- Holds a customer's M8 inductive switch upright beside a gripper's foot, so that it can be set by hand and then locked; 8,000 a year.
- Datum: the foot's flat end face, on its centre line, just under the overhang of the body.
- Switch axis: 5.7 mm out from the face. The switch slides up into an 8.5 hole in the overhang, as far as a shoulder 7 up.
- The foot has two M2.5 threads, 6.2 deep: seen facing the end, 7.4 to the left and 9.75 down; 7.4 to the right and 12.85 down.
- The corner between foot and overhang has a radius of 0.8.
- Room: 50 wide, 24 down, 19.5 out.
- Only cable pull and vibration load it. Clean, dry cell.

The bracket must stay on the foot while the switch is still loose, so its two screws do different jobs. A slit 0.6 wide along the switch's axis parts the block into an inner and an outer leaf. One screw seats 2.7 from the foot and holds the inner leaf. The other seats 8.7 out and draws the outer leaf onto the switch. The slit is 14 deep in a height of 16.5, and the 2.5 left at the top is the hinge.

Glass-filled polyamide flexes enough for this and suits moulding at 8,000 a year. The block is 22 wide and 11.5 deep, with 0.6° of draft. A side core forms the 8.1 bore, and the slit is sawn afterwards.

Two hollows, 9.5 deep from the foot's side, thin the thick places beside the bore. A 1 mm bevel clears the radius under the overhang. The counterbores are 5.3 wide for 4.5 heads.

CAD program (build123d, mm):

```python
"""Sensor bracket. Origin: middle of the face on the foot, 8.25 below the brief's datum; X points down along the switch, Z out from the foot. The slit is sawn after moulding."""

import math
from build123d import *

ON_FLOOR = (Align.CENTER, Align.CENTER, Align.MIN)
HANGING = (Align.CENTER, Align.CENTER, Align.MAX)
BRACKET_HEIGHT, BRACKET_WIDTH, BRACKET_T, BRACKET_RELIEF, DRAFT = 16.5, 22, 11.5, 1, 0.6
SENSOR_AXIS = 5.7
SENSOR_BORE = 8.1
SLIT = 0.6
SLIT_DEPTH = 14
BRACKET_HOLE = 3
BRACKET_BORE = 5.3
FIXING_SEAT, CLAMP_SEAT = (1.5, -7.4, 2.7), (4.6, 7.4, 8.7)  # one screw holds the inner leaf, the other is tightened once a switch is in
CORINGS, CORING_WIDTH, CORING_DEPTH, CORING_R = [(-3.9, -1, 3.4), (-2.4, 1, 6.4)], 4, 9.5, 0.8  # place, side, length


def drafted(d, length):
    """Radius of a moulded hole of diameter d, so much nearer to its mouth."""
    return d / 2 + length * math.tan(math.radians(DRAFT))


slit = True

with BuildPart() as bracket:
    with BuildSketch():
        Rectangle(BRACKET_HEIGHT, BRACKET_WIDTH)
    extrude(amount=BRACKET_T, taper=DRAFT)
    chamfer(bracket.edges().group_by(Axis.Z)[0].sort_by(Axis.X)[0], BRACKET_RELIEF)
    with Locations((0, 0, SENSOR_AXIS)):
        Cone(drafted(SENSOR_BORE, BRACKET_HEIGHT), SENSOR_BORE / 2, BRACKET_HEIGHT, rotation=(0, 90, 0), mode=Mode.SUBTRACT)
    for x, y, z in (FIXING_SEAT, CLAMP_SEAT):
        with Locations((x, y, z)):
            Cone(BRACKET_BORE / 2, drafted(BRACKET_BORE, BRACKET_T), BRACKET_T, align=ON_FLOOR, mode=Mode.SUBTRACT)
            Cone(drafted(BRACKET_HOLE, -z), BRACKET_HOLE / 2, z, align=HANGING, mode=Mode.SUBTRACT)
    for x, side, length in CORINGS:
        for z in (0, CORING_DEPTH):
            lean = z * math.tan(math.radians(2 * DRAFT))
            with BuildSketch(Plane.XY.offset(z)):
                with Locations((x, side * (BRACKET_WIDTH + SENSOR_BORE) / 4)):
                    RectangleRounded(length - 2 * lean, CORING_WIDTH - 2 * lean, CORING_R - lean)
        loft(ruled=True, mode=Mode.SUBTRACT)
    if slit:
        with Locations((BRACKET_HEIGHT / 2, 0, SENSOR_AXIS)):
            Box(2 * SLIT_DEPTH, BRACKET_WIDTH, SLIT, mode=Mode.SUBTRACT)

result = bracket.part
```
